Inspectors need to find the rating and fitting instructions on the outside of a firestop collar, on a painted rail that also has slots for wall hooks. From the collar's end face (x) and front (y), the rail is flat from y=3 to y=78.5 mm and ends at x=273.5; the slots are 16 × 2.5 mm, lie along x, and are centred on y=70 at x=104.9, 155.7, 206.5 and 257.3. Fitters must see which slots are open and drop a hook 1.5 mm thick through any of them, with the hook's foot resting on the surface beside it, so anything added there should be under 1 mm thick. Indoors, up to 54 °C, 4,000 a year.

The plate lies over the slots to show the fitter where the hooks go, so it has four windows. Each is 17.5 × 4 mm and leaves 0.75 mm round the steel slot for placing error. No film edge then catches the hook.

Clear polycarbonate film, 0.5 mm thick and self-adhesive, keeps the foot's seat nearly flush. The V0 grade suits a fire product. A blank film would tell an inspector nothing, so the rating and fitting instructions are printed on its back, before the adhesive goes on, in the 14.5 mm strip in front of the windows. The print is mirrored, to read rightly through the film.

The plate is 192 × 24 mm. Its rear edge lies at y=77.5, 1 mm in front of the rail's bend. A plate set 0.75 mm too far back, which the windows allow, still lies flat, with 0.25 mm to spare. If the edge lay where the bend begins, the same error would push it 0.75 mm over the bend, and it could peel. The narrowest web, beside the last window, is 4 mm, wide enough for the steel-rule die to cut cleanly.

CAD program (CadQuery, mm):

```python
"""Nameplate. The origin is its rear corner nearest the collar's end face, at x=78, y=77.5 on the rail; z=0 is the stuck face.

The rating and fitting instructions are printed on the stuck face, mirrored, in front of the windows.
"""

import cadquery as cq

WIDTH = 413
DEPTH = 81.5
SIZE_STEP = 50.8  # the same steel is set for 12, 14, 16 and 18 in trays
T, BEND_R = 1.5, 1.5
BEND = BEND_R + T
CLIP_L, CLIP_W, CLIP_Y = 16, 2.5, 70  # the rail's slots for the wall hooks
CLIP_XS = [WIDTH / 2 + i * SIZE_STEP for i in range(-2, 2)]
PLATE_X, PLATE_L = 78, 192  # wholly on the rail
PLATE_W, PLATE_T, PLATE_Y = 24, 0.5, DEPTH - BEND - 1  # 1 short of the bend, for placing error

result = (
    cq.Workplane("XY")
    .moveTo(PLATE_L / 2, -PLATE_W / 2)
    .rect(PLATE_L, PLATE_W)
    .pushPoints([(x - PLATE_X, CLIP_Y - PLATE_Y) for x in CLIP_XS])
    .slot2D(CLIP_L + T, CLIP_W + T)
    .extrude(PLATE_T)
)
```
